A servo motor's holding brake needs a fixed rear face for its friction disc to be clamped against. Zero is the face that the lining touches, and rearward is positive.

The lining is a ring of 66 by 52 mm. Three spacers, 7 mm across with M4 screws through them, end at zero on a 74 mm circle about the shaft's axis, 120 degrees apart. They tie this part to the brake's magnet. The hub on the shaft is 28.5 mm across and reaches 0.8 mm past zero, with a circlip 23 mm across behind it. A cast wall stands at 4.8 mm, and the chamber round the brake is 86 mm across.

Springs press on it with 492 N, and its face takes half of the brake's 10.2 N m. Dry lining dust, warm. 12,000 a year.

Only 4.8 mm lie between the lining and the cast wall. A 4 mm plate leaves 0.8, and no screw head may use any of that, so the three M4 holes are countersunk and the heads end flush. The countersinks go 2.2 mm deep and leave 1.8 mm of plain hole under them.

It is a ring of S235, blanked in a compound die and ground on both faces, because the lining needs a flat face to touch all round. The outside is 84 mm, which leaves 1 mm to the chamber and just contains the countersinks on the 74 mm circle.

The 35 mm bore clears the hub by more than 3 mm a side, so the hub's end and its circlip can turn inside the plate. It is also well inside the lining's 52 mm, so the whole friction ring is backed by steel. Blackening gives some protection without a thick coat on the friction face.

CAD program (CadQuery, mm):

```python
"""Brake plate."""

from math import cos, radians, sin
import cadquery as cq

CLEAR = {2: 2.2, 3: 3.4, 4: 4.5, 5: 5.5}
BRAKE_D = 84
BRAKE_PCD = 74
PLATE_T = 4
PLATE_BORE = 35
PLATE_SCREWS_FROM = 105


def polar(r, angle):
    return r * cos(radians(angle)), r * sin(radians(angle))


def bolt_circle(d, count, start):
    return [polar(d / 2, start + 360 * k / count) for k in range(count)]


PLATE_HOLES = bolt_circle(BRAKE_PCD, 3, PLATE_SCREWS_FROM)

plate = (
    cq.Workplane("XY")
    .circle(BRAKE_D / 2)
    .circle(PLATE_BORE / 2)
    .extrude(PLATE_T)
    .faces(">Z")
    .workplane(origin=(0, 0, PLATE_T))
    .pushPoints(PLATE_HOLES)
    .cskHole(CLEAR[4], 2.24 * 4, 90)
)

result = plate
```
